In an air cylinder's piston, a ring magnet must be shut in, and the piston needs a face that meets the front stop. One part does both.
- It sits on an 11.97 mm pilot, between the rod's shoulder (flat out to 15.3 mm) and the piston's hub, 27.8 mm across.
- The magnet, 39 x 28 x 2.5 mm, lies round the hub.
- The stop on the front cover is a flat ring from 18.6 to 25.4 mm diameter.
- Bore of the cylinder: 40 mm, not to be touched.
- A screw clamps the stack with 10 kN; the stop adds up to 2.0 kN.
- Switches outside must sense the magnet, so its field may not be drawn off.
- Yearly need: 20,000.

A flat washer does all of this, and at 20,000 a year one compound die pierces and blanks it from strip in a stroke. Steel would draw off the magnet's field, so it is 6061-T6, chromated after tumbling.

The outside is 39 mm: it covers the whole magnet and stays 0.5 mm a side clear of the bore. The 12.1 mm hole slips over the pilot, which need not centre it closely.

The clamp is the heaviest load. Between the hole and the edge of the rod's shoulder lie about 70 mm², so 10 kN gives 143 MPa, well within the alloy's yield of about 275 MPa. The stop's ring lands wholly over the hub, so its force passes straight through the 1.5 mm thickness and doesn't bend the rim or load the magnet. Both faces are alike and it fits either way round.

The part in FreeCAD (millimetres):

```python
"""Spacer."""

import FreeCAD as App
import Part
from FreeCAD import Vector

PISTON_BORE = 12  # H7
SPACER_D = 39
SPACER_BORE = PISTON_BORE + 0.1
SPACER_T = 1.5

spacer = Part.makeCylinder(SPACER_D / 2, SPACER_T)
spacer = spacer.cut(Part.makeCylinder(SPACER_BORE / 2, SPACER_T + 2, Vector(0, 0, -1)))

result = spacer
Part.show(result)
```
